The handwheel of an outdoor hoist has a round opening in its middle, with a spring and the shaft's end inside. This part keeps rain and fingers out, and comes off for service.

- The opening is 68 mm in diameter and 9 mm deep, down to a narrow ledge.
- Just above the ledge is a groove, 69.4 mm in diameter and 3 mm high.
- The spring reaches 3.3 mm above the ledge, moves sideways, and rises by up to 2.8 mm more as the brake wears.
- A notch 7 mm wide in the wheel's rim reaches 2 mm below the ledge, for a screwdriver. It cuts through the ledge into the wheel's inside.
- Nothing may stand above the wheel's rim.
- It has to survive being levered out and pushed back many times, in frost and sun.
- 2,000 a year.

Push in, lever out, many times: that suits a moulded PP cap with a snap bead, and no screws to lose.

It is a shallow dish, 67.9 mm across and 8.5 mm high, so it stays 0.5 mm below the rim, which takes the flat knocks. The wall is an even 1.6 mm, to cool without sink marks. That leaves 6.9 mm inside, 3.6 mm above the spring, which still clears the cap by 0.8 mm when a worn brake has let it rise by 2.8 mm. A cap 1 mm lower would be 0.2 mm short of that rise, and the spring would rub on it.

The bead stands out 0.5 mm and lies 2.4 mm above the lower edge, in the upper half of the groove. To pass the 68 mm bore it must give 0.45 mm on the radius, about 1.3%, which PP takes again and again when it is warm. In frost it turns brittle, so the snap is to be tested cold. Sun makes plain PP brittle too, so the cap is moulded in a UV-stabilised grade. Below the bead the wall tapers in as a lead for pushing home. Above it the bead slopes at 45 degrees, so that a screwdriver in the notch can lift the cap out without shearing it.

The cap alone does not keep rain out at the notch: under its edge a hole about 6 mm wide and 2 mm high leads into the wheel. The wheel's designer is therefore asked to end the notch 33 mm from the middle, against a web 2 mm thick that stands up to the ledge. Until the wheel has this web, rain gets in there. The cap's edge, which begins 32.4 mm from the middle, then rests on 0.6 mm of the web, and a screwdriver still gets 0.6 mm under it. Casting does not hold so narrow a seat, so the notch's end must be milled.

The part in OpenSCAD (millimetres):

```openscad
// Cap, moulded in UV-stabilised PP.

$fn = 240;

CAP_R = 34;
CAP_SEAT = 10;
CAP_TOP = 18.5;  // the top clears the spring when the brake has worn
CAP_WALL = 1.6;
CAP_BEAD = 0.5;
CAP_BEAD_Z = 2.4;

r = CAP_R - 0.05;
inner = CAP_R - CAP_WALL;
top = CAP_TOP - CAP_SEAT;

// A solid of revolution about z through the corners [r, z].
module turned(profile) {
    rotate_extrude()
        polygon(profile);
}

turned([
    [0, top],
    [r - 0.8, top],
    [r - 0.1, top - 0.7],
    [r, CAP_BEAD_Z + CAP_BEAD],
    [r + CAP_BEAD, CAP_BEAD_Z],
    [r + CAP_BEAD, CAP_BEAD_Z - 0.3],
    [r - 0.3, 0],
    [inner, 0],
    [inner - 0.1, top - CAP_WALL - 0.6],
    [inner - 0.7, top - CAP_WALL],
    [0, top - CAP_WALL]
]);
```
